- Turns the next link of a robot arm. It's driven by three planet pins and carried by a ball bearing.
- Datum: front face; angles anticlockwise from the rear.
- Link: M3 screws on a 27 mm circle at 60, 180 and 300°; 4 mm dowels on 24.3 mm at 0, 120 and 240°.
- Bearing: 35 mm bore, 5 mm wide, from 2.4 to 7.4 mm, with a 0.3 mm shim of 37 mm outside diameter in front of it.
- The case's front opening is 39.7 mm.
- Pins: 4.002 to 4.020 mm, on 24.3 mm at 90, 210 and 330°, entering 5 mm from the rear; they must be removable.
- A cage bolts on behind at 7.4 mm, with M3 screws on 26 mm at 30, 150 and 270°. It carries a second bearing of the same size, and the shim sets the preload of the pair.
- A 2.02 mm sensing shaft with a 1.5 mm nose is held on the axis.
- Load: 28 N m about the axis, 20 N m across it. 3,000 a year.

Each pin and each dowel carries 28,000 / (3 x 12.15) = 768 N. On a dowel 6 mm deep that is 768 / (4 x 6) = 32 MPa, comfortable for 7075-T6. The flange is turned from bar, then drilled, reamed and tapped from both faces and anodised. The bearing seat and the reamed holes are masked for that: a coat of 10 microns would add about 0.01 mm to the seat's diameter and take as much off each hole's.

The disc is 39 mm, 0.35 mm clear of the opening all round, and the bearing seat behind it is 35.005 mm. The twelve outer holes fall at 30° steps, which leaves 2.3 mm between a pin seat and the nearest dowel hole. In 7.4 mm of thickness, the dowel holes and threads stay blind. The pin seats are reamed to 3.98 mm for a press fit. A 2 mm hole runs on from each to the front, to let air out and drive the pin back. The sensing shaft's seat is only 2.5 mm long, in front of a wider entry, and its nose shows at the front so that it can be driven out.

The model, in FreeCAD:

```python
"""Output flange."""

import FreeCAD as App
import Part
from FreeCAD import Vector
from math import cos, radians, sin, tan

PITCH = {1.6: 0.35, 2: 0.4, 3: 0.5}  # ISO metric coarse
DRILL_POINT = 118
LEAD_IN = 0.3
PRESS = 0.02  # interference on the diameter
REAM_STOCK, REAM_SHORT = 0.2, 0.5  # a reamed hole is drilled so much narrower and deeper
DOWEL_D = 4  # for ISO 8734 dowels
FLANGE_D, FLANGE_PROUD, FLANGE_CHAMFER = 39, 0.9, 0.35
PLANET_CIRCLE = 24.3
FLANGE_DOWEL_DEPTH = 6
LINK_M, LINK_CIRCLE, LINK_ANGLE = 3, 27, 60
LINK_THREAD, LINK_DRILL = 5.3, 6.2
VENT_D, OUTPUT_PLANET_ANGLE = 2, 90
NOSE_D = 1.5
PLANETS = 3
OUTPUT_FACE = 8
PIN_D = 4
OUTPUT_PIN_L = 16
WASHER_T = 0.2
END_PLAY = 0.05
MAIN_BORE = 35
MAIN_W = 5
MAIN_SEAT_D = MAIN_BORE + 0.005
LIP_T = 1.4
MAIN_SETBACK = 0.1
SHIM_T = 0.3  # picked, in steps of 0.01, to preload the pair with 200 N when the cage's posts seat on the flange
CAGE_PLATE_T = 2.5
CAGE_SCREW_M = 3
CAGE_SCREW_CIRCLE = 26
CAGE_THREAD, CAGE_DRILL = 5.3, 6.1
POST_ANGLE = OUTPUT_PLANET_ANGLE - 180 / PLANETS
POST_H = OUTPUT_FACE + 2 * (WASHER_T + END_PLAY)
SENSING_SEAT_D = 2
SENSING_SEAT_L = 2.5
SENSING_ENTRY_D = 2.2
OUTPUT_MAGNET_T = 1.5
FLANGE_AT = -FLANGE_PROUD
RING_AT = LIP_T
FRONT_MAIN_AT = RING_AT + MAIN_SETBACK
SHIM_AT = FRONT_MAIN_AT - SHIM_T
CAGE_AT = FRONT_MAIN_AT + MAIN_W
FLANGE_T = CAGE_AT - FLANGE_AT
REAR_MAIN_AT = CAGE_AT + POST_H
CAGE_PLATE_END = REAR_MAIN_AT + CAGE_PLATE_T
OUTPUT_PIN_AT = CAGE_PLATE_END - OUTPUT_PIN_L


def polar(r, angle):
    return r * cos(radians(angle)), r * sin(radians(angle))


def around(circle, count, start=0):
    """The points of a hole circle."""
    return [polar(circle / 2, start + k * 360 / count) for k in range(count)]


def turned(outline):
    """A turned piece, from its (diameter, z) corners."""
    points = [Vector(d / 2, 0, z) for d, z in outline]
    section = Part.Face(Part.makePolygon(points + points[:1]))
    return section.revolve(Vector(0, 0, 0), Vector(0, 0, 1), 360)


def point_length(d):
    return d / 2 / tan(radians(DRILL_POINT / 2))


def bored(d, depth, lead_in=0):
    """A flat-bottomed hole with a lead-in, down from the origin."""
    mouth = [(d, -lead_in), (d + 2 * lead_in, 0)] if lead_in else [(d, 0)]
    return turned([(0, 0), (0, -depth), (d, -depth), *mouth])


def reamed(d, depth, lead_in=0):
    """A blind reamed hole and the flat-bottomed drilling under it, down from the origin."""
    mouth = [(d, -lead_in), (d + 2 * lead_in, 0)] if lead_in else [(d, 0)]
    drill = round(d - REAM_STOCK, 1)
    return turned([(0, 0), (0, -depth - REAM_SHORT), (drill, -depth - REAM_SHORT), (drill, -depth), (d, -depth), *mouth])


def tapped(m, thread, drill):
    """A blind thread, its core hole and the drill's point, down from the origin."""
    core = m - PITCH[m]
    return turned([(0, 0), (0, -drill - point_length(core)), (core, -drill), (core, -thread), (m, -thread), (m, 0)])


def through(d):
    """A hole through the whole flange, down from the origin."""
    return Part.makeCylinder(d / 2, FLANGE_T, Vector(0, 0, 0), Vector(0, 0, -1))


def facing(points, z=0):
    """Places for holes that enter a forward-looking face."""
    return [App.Placement(Vector(x, y, z), App.Rotation(Vector(1, 0, 0), 180)) for x, y in points]


def rear(points):
    """Places for holes that enter the rear face."""
    return [App.Placement(Vector(x, y, FLANGE_T), App.Rotation()) for x, y in points]


def drilled(shape, hole, places):
    """The shape with the hole cut at each place."""
    return shape.cut([hole.transformed(place.toMatrix()) for place in places])


FLANGE_DOWEL_SPOTS = around(PLANET_CIRCLE, 3)
LINK_SPOTS = around(LINK_CIRCLE, 3, LINK_ANGLE)
OUTPUT_PIN_SPOTS = around(PLANET_CIRCLE, PLANETS, OUTPUT_PLANET_ANGLE)
CAGE_SCREW_SPOTS = around(CAGE_SCREW_CIRCLE, PLANETS, POST_ANGLE)
FLANGE_OUTSIDE = [
    (FLANGE_D - 2 * FLANGE_CHAMFER, 0), (FLANGE_D, FLANGE_CHAMFER), (FLANGE_D, SHIM_AT - FLANGE_AT), (MAIN_SEAT_D, SHIM_AT - FLANGE_AT),
    (MAIN_SEAT_D, FLANGE_T - LEAD_IN), (MAIN_SEAT_D - 2 * LEAD_IN, FLANGE_T)]
NOSE_L = OUTPUT_MAGNET_T
NOSE_HOLE_D = NOSE_D + 0.05

flange = turned([(0, 0), *FLANGE_OUTSIDE, (0, FLANGE_T)])

# the next link's dowels and screws
flange = drilled(flange, reamed(DOWEL_D, FLANGE_DOWEL_DEPTH, LEAD_IN), facing(FLANGE_DOWEL_SPOTS))
flange = drilled(flange, tapped(LINK_M, LINK_THREAD, LINK_DRILL), facing(LINK_SPOTS))

# planet pin seats, each vented to the front so that its pin can be driven out
flange = drilled(flange, reamed(PIN_D - PRESS, CAGE_AT - OUTPUT_PIN_AT, LEAD_IN), rear(OUTPUT_PIN_SPOTS))
flange = drilled(flange, through(VENT_D), rear(OUTPUT_PIN_SPOTS))
flange = drilled(flange, tapped(CAGE_SCREW_M, CAGE_THREAD, CAGE_DRILL), rear(CAGE_SCREW_SPOTS))

# seat of the sensing shaft, which is pressed in from the rear and driven out by its nose
flange = drilled(flange, bored(SENSING_ENTRY_D, FLANGE_T - NOSE_L - SENSING_SEAT_L, LEAD_IN), rear([(0, 0)]))
flange = drilled(flange, reamed(SENSING_SEAT_D, FLANGE_T - NOSE_L), rear([(0, 0)]))
flange = drilled(flange, through(NOSE_HOLE_D), rear([(0, 0)]))

result = flange
Part.show(result)
```
